This is the fixed foot of a table-top robot arm, and it also houses the controller. Take axis 1 as centre and z = 0 as the mounting plane. Four M8 screws on a 170 mm square hold it at 12 kN each, and two 8 mm pins at (85, ±60) locate it; a 4 mm plate closes it from below. The first drive's steel output disc, 140 mm across, rests at z = 87 with twelve M6 threads behind it on a 120 mm circle, a 6 mm dowel and cables through its middle. Round the drive turns a 180 mm skirt, down to z = 90. Boards up to 166 x 116 mm and their wiring need room to z = 70. A socket panel, 88 x 64 mm, sits at x = -180 with its middle at z = 39, and a cable plate, 80 x 58 mm, at y = -120 with its middle at z = 41. An M5 screw at (-80, 0) holds the earth lug under the deck. The arm's moment peaks at 700 Nm. Splashes mustn't reach the electronics. We need 800 a year.

A hollow foot with a deep well suits an A356 casting, poured open side down on one core; the foot, well, deck and windows are then milled.

The well is 182 mm wide, 1 mm clear of the skirt. Its 5 mm wall carries the arm: 700,000 / (π × 93.5² × 5) = 5 MPa. Under the steel disc the deck is 10 mm thick, with an 89 mm hole for cables and an O-ring groove outside the screws. The deck bends harder than the wall is stretched. In the groove, 65 mm from the axis, 8.1 mm are left, and only 6.6 mm where the screws' 13 mm washer seats, 1.5 mm deep, reach under it. The wall pulls with up to 700,000 / (π × 93.5²) = 25.5 N/mm on a lever of 28.5 mm: 6 × 25.5 × 28.5 × 93.5 / (65 × 6.6²) = 144 MPa. A356 bears that only after a T6 treatment, with a yield of 165 MPa, so the casting must get one. A 187 mm seat in the rim takes a wiper, and two 4 mm drains let out what still gets past it. Sealant goes under the bottom plate, the socket panel and the cable plate.

The bolts stand in open pockets on 8.5 mm floors. A bare M8 head would press 12,000 / 69 = 174 MPa into the casting, so 22 mm spot faces take 21 mm washers, which bring it to 42 MPa.

One pin gets a reamed hole, the other a slot with 4 mm of travel, so their pitch needn't be exact.

The model, in CadQuery:

```python
"""Base."""

import math
import cadquery as cq

SHOULDER_HEIGHT = 350
SEAM = 1  # gap between two links
LEAD_IN, SPOT_FACE = 0.5, 1.5
COLUMN_FOOT, SKIRT, SKIRT_D = 218, 42, 180  # the skirt carries drive 1 down into the base
BASE_WALL = 5
BOLT_PITCH, BOLT_FLOOR, POCKET_W, POCKET_BLEND = 170, 14, 34, 2.5
FOOT_PIN = 8
FOOT_PIN_Y = 60
FOOT_PIN_PROUD = 10
FOOT_SLOT, FOOT_PAD = 4, (22, 16)  # the travel of the second pin in its slot; width and height of the pads for both
BOTTOM_PLATE = 4
BASE_D, BASE_TOP, WELL_D = 272, SHOULDER_HEIGHT - COLUMN_FOOT - SEAM, SKIRT_D + 2
BASE_FLARE = ((134, 56), (127, 77), (111, 98), (99, 117), (96, BASE_TOP))  # radius, height
DECK_TOP = BASE_TOP - SKIRT
WIPER, DRAIN_D, DRAIN_ANGLES = (187, 4), 4, (45, 135)  # a wiper shuts the well; its floor drains into the two bolt pockets at +y
DECK_RING, DECK_GROOVE = (130, 2.5), (3.3, 1.9)  # an O-ring under the torque sensor, which is the drive's steel output disc, outside its screws; the groove's width and depth
BOX_END, BOX_W, BOX_H, BOX_R, BOX_BLEND = -180, 98, 76, 16, 14
PANEL_W = 88
PANEL_H = 64
PANEL_Z = 39
PANEL_RIM = 8
PANEL_SCREWS = tuple((x, y) for x in (-39.5, 39.5) for y in (-20, 20))
SIDE_W = 80
SIDE_H = 58
SIDE_Z = 41
SIDE_SEAT = 120
SIDE_RIM = 12
SIDE_SCREWS = tuple((x, y) for x in (-33, 33) for y in (-22, 20))
FLOOR_SCREWS = ((126, 0), (52, 115), (-52, 115), (50, -116), (-50, -116), (-160, 41), (-160, -41))
EARTH_AT, EARTH_BOSS = (-80, 0), (20, 6)  # a boss under the deck keeps the thread blind
PITCH = {4: 0.7, 5: 0.8}
CLEAR = {6: 6.6, 8: 9}
WASHERS = {6: (6.4, 12, 1.6), 8: (8.4, 21, 4)}  # bore, outside, thickness
SENSOR_FACE = 3
DOWEL_PROUD = 3

# The large drive's torque sensor
RIM, WINDOW, WEB, DOWEL = 140, 85, 10, 6
INNER_CIRCLE, INNER_M, INNER_COUNT = 120, 6, 12
CABLE_HOLE = WINDOW + 4

ON_PANEL = cq.Plane((BOX_END, 0, PANEL_Z), (0, -1, 0), (-1, 0, 0))
ON_SIDE = cq.Plane((0, -SIDE_SEAT, SIDE_Z), (1, 0, 0), (0, -1, 0))
FOOT_PINS, FOOT_PIN_DEPTH = tuple((BOLT_PITCH / 2, side * FOOT_PIN_Y) for side in (-1, 1)), FOOT_PIN_PROUD - BOTTOM_PLATE + 0.5
CEILING, SENSOR_SEAT = DECK_TOP + SEAM - SENSOR_FACE - WEB, DECK_TOP + SEAM - SENSOR_FACE
EARTH_SEAT = CEILING - EARTH_BOSS[1] + SPOT_FACE


def turned(outline):
    """A row of the outline is (diameter, z)."""
    return cq.Workplane("XZ").polyline([(d / 2, z) for d, z in outline]).close().revolve(360, (0, 0, 0), (0, 1, 0))


def rounded(width, height, r):
    return cq.Sketch().rect(width, height).vertices().fillet(r)


def level(z):
    return cq.Workplane("XY", origin=(0, 0, z))


def placed(tool, points, z):
    return level(z).pushPoints(points).eachpoint(lambda loc: tool.val().moved(loc), True)


def blind_hole(d, depth, pilot=None, beyond=0):
    """Goes up from its mouth at the origin; the pilot drill goes further."""
    pilot = pilot or d
    step = [(pilot, depth), (pilot, depth + beyond)] if beyond else []
    return turned([(0, 0), (d, 0), (d, depth), *step, (0, depth + beyond + pilot * 0.18)])


def blind_tap(m, engaged):
    depth = math.ceil(2 * (engaged + 1.5 * PITCH[m])) / 2
    return blind_hole(m, depth, m - PITCH[m], 2 * PITCH[m])


def bell(wall=0, foot=BOTTOM_PLATE):
    flare = [(r - wall * 1.1, z - wall * 0.3) for r, z in BASE_FLARE]
    return (
        cq.Workplane("XZ")
        .spline(flare, tangents=[(-0.04, 1), (-0.06, 1)])
        .lineTo(0, flare[-1][1])
        .lineTo(0, foot)
        .lineTo(BASE_D / 2 - wall - (foot - BOTTOM_PLATE) / 26, foot)
        .close()
        .revolve(360, (0, 0, 0), (0, 1, 0))
    )


def connector_box(wall, end, foot):
    """Its sides lean in by the draft; its end is upright."""
    half, top = BOX_W / 2 - wall, BOX_H - wall
    return (
        cq.Workplane("YZ", origin=(end, 0, 0))
        .polyline([(-half + foot / 30, foot), (half - foot / 30, foot), (half - top / 30, top), (-half + top / 30, top)])
        .close()
        .extrude(-end - 100)
        .edges("|X and >Z")
        .fillet(BOX_R - wall)
    )


def bolt_pockets(grow=0, floor=BOLT_FLOOR):
    width = POCKET_W + 2 * grow
    return (
        level(floor)
        .polarArray(math.hypot(BOLT_PITCH / 2, BOLT_PITCH / 2) + 20, 45, 360, 4)
        .slot2D(40 + width, width)
        .extrude(BASE_TOP, taper=-1.2)
    )


def on_pocket_rim(edge):
    """Where a bolt pocket breaks out of the bell, but not the upright edges inside the pocket."""
    c = edge.Center()
    return abs(c.y) > 65 and edge.BoundingBox().zlen > 1 and (math.hypot(c.x, c.y) > 125 or c.z > 80)


def base_outside():
    return (
        bell(foot=-10)
        .union(connector_box(0, BOX_END, -10))
        .edges(cq.selectors.BoxSelector((-140, -60, 0), (-100, 60, 80)))
        .fillet(BOX_BLEND)
        .cut(level(BOTTOM_PLATE - 20).box(400, 400, 20, centered=(True, True, False)))
        .cut(bolt_pockets())
        .edges()
        .filter(on_pocket_rim)
        .fillet(POCKET_BLEND)
    )


def base_room():
    well = WELL_D + 2 * BASE_WALL
    end_wall = cq.Plane((BOX_END + 6, 0, 0), (0, 1, 0), (1, 0, -0.03))
    room = (
        bell(BASE_WALL, 0)
        .union(connector_box(BASE_WALL, BOX_END, 0))
        .cut(cq.Workplane(end_wall).rect(200, 200).extrude(-20))
        .cut(level(DECK_TOP + 10).box(400, 400, 50, centered=(True, True, False)))
        .cut(turned([(0, CEILING), (well - 6, CEILING), (well + 1 / 6, CEILING + 3), (well + 3, BASE_TOP), (0, BASE_TOP)]))
        .cut(bolt_pockets(BASE_WALL + 3, -1))
    )
    # side plate
    room = room.cut(
        cq.Workplane("XY", origin=(0, -SIDE_SEAT - 15, -1))
        .placeSketch(rounded(SIDE_W + 10, 40, 3))
        .extrude(BASE_TOP, taper=-1.5)
    )
    # floor screws
    room = room.cut(placed(turned([(0, 0), (12, 0), (17, 100), (0, 100)]), FLOOR_SCREWS, -1))
    # foot pins
    room = room.cut(
        cq.Workplane(cq.Plane((0, 0, FOOT_PAD[1]), (1, 0, 0), (0, 0, -1)))
        .pushPoints([(x, y + math.copysign(10, y)) for x, y in FOOT_PINS])
        .slot2D(20 + FOOT_SLOT + FOOT_PAD[0], FOOT_PAD[0], 90)
        .extrude(FOOT_PAD[1] + 1, taper=-1.5)
    )
    # earth screw
    d, h = EARTH_BOSS
    room = room.cut(placed(turned([(0, 0), (d, 0), (d + 4, h + 1), (0, h + 1)]), [EARTH_AT], CEILING - h))
    return cq.Workplane(obj=max(room.solids().vals(), key=lambda s: s.Volume()))


body = base_outside().cut(base_room())

# well, with the seat of its wiper
body = body.cut(turned([
    (0, DECK_TOP), (WELL_D, DECK_TOP), (WELL_D, BASE_TOP - WIPER[1]), (WIPER[0], BASE_TOP - WIPER[1]), (WIPER[0], BASE_TOP - LEAD_IN),
    (WIPER[0] + 2 + 2 * LEAD_IN, BASE_TOP + 1), (0, BASE_TOP + 1)]))

# recess for the torque sensor, cable hole and O-ring groove
body = body.cut(turned([
    (0, DECK_TOP + SEAM), (RIM + 2 + 2 * LEAD_IN, DECK_TOP + SEAM), (RIM, DECK_TOP - LEAD_IN), (RIM, SENSOR_SEAT),
    (CABLE_HOLE, SENSOR_SEAT), (CABLE_HOLE, CEILING - 1), (0, CEILING - 1)]))
body = body.cut(
    level(SENSOR_SEAT).circle(DECK_RING[0] / 2 + DECK_GROOVE[0]).circle(DECK_RING[0] / 2).extrude(-DECK_GROOVE[1])
)

# It lies along the line of the two pins, so their pitch needn't be exact.
body = body.cut(
    level(BOTTOM_PLATE).pushPoints(FOOT_PINS[1:]).slot2D(FOOT_SLOT + FOOT_PIN, FOOT_PIN, 90).extrude(FOOT_PIN_DEPTH)
)

# windows behind the panel and the side plate
body = body.cut(
    cq.Workplane(ON_PANEL).placeSketch(rounded(PANEL_W - 2 * PANEL_RIM, PANEL_H - 2 * PANEL_RIM, 6)).extrude(-10)
)
body = body.cut(cq.Workplane(ON_SIDE).placeSketch(rounded(SIDE_W + 1, SIDE_H + 1, 5.5)).extrude(20))
body = body.cut(
    cq.Workplane(ON_SIDE).placeSketch(rounded(SIDE_W - 2 * SIDE_RIM, SIDE_H - 2 * SIDE_RIM, 6)).extrude(-9)
)

# output screws and their washer seats
output_screws = level(CEILING).polarArray(INNER_CIRCLE / 2, 0, 360, INNER_COUNT)
body = body.cut(output_screws.circle(CLEAR[INNER_M] / 2).extrude(WEB))
body = body.cut(
    level(CEILING)
    .polarArray(INNER_CIRCLE / 2, 0, 360, INNER_COUNT)
    .circle((WASHERS[INNER_M][1] + 1) / 2)
    .extrude(SPOT_FACE)
)

# dowel hole; the blind hole traps the dowel
dowel_angle = math.radians(-180 / INNER_COUNT)
body = body.cut(
    blind_hole(DOWEL + 0.1, DOWEL_PROUD + 0.5)
    .rotate((0, 0, 0), (1, 0, 0), 180)
    .translate((INNER_CIRCLE / 2 * math.cos(dowel_angle), INNER_CIRCLE / 2 * math.sin(dowel_angle), SENSOR_SEAT))
)

# bottom plate screws, bolt holes with their washer seats, pin hole
body = body.cut(placed(blind_tap(4, 8.5), FLOOR_SCREWS, BOTTOM_PLATE))
body = body.cut(
    level(BOTTOM_PLATE).rarray(BOLT_PITCH, BOLT_PITCH, 2, 2).circle(CLEAR[8] / 2).extrude(BOLT_FLOOR - BOTTOM_PLATE)
)
body = body.cut(
    level(BOLT_FLOOR).rarray(BOLT_PITCH, BOLT_PITCH, 2, 2).circle((WASHERS[8][1] + 1) / 2).extrude(-SPOT_FACE)
)
body = body.cut(placed(blind_hole(FOOT_PIN, FOOT_PIN_DEPTH, FOOT_PIN - 0.2, 1), FOOT_PINS[:1], BOTTOM_PLATE))

# seat of the earth lug, earth screw
body = body.cut(level(EARTH_SEAT - SPOT_FACE).pushPoints([EARTH_AT]).circle(8).extrude(SPOT_FACE))
body = body.cut(placed(blind_tap(5, 9), [EARTH_AT], EARTH_SEAT))

# drains
drain = blind_hole(DRAIN_D, 18).rotate((0, 0, 0), (0, 1, 0), -90).translate((WELL_D / 2 + 12, 0, DECK_TOP + 1))
for angle in DRAIN_ANGLES:
    body = body.cut(drain.rotate((0, 0, 0), (0, 0, 1), angle))

# panel screws, side plate screws
body = body.cut(cq.Workplane(ON_PANEL).pushPoints(PANEL_SCREWS).circle(3 / 2).extrude(-8.5))
body = body.cut(cq.Workplane(ON_SIDE).pushPoints(SIDE_SCREWS).circle(3 / 2).extrude(-7.5))

result = body
```
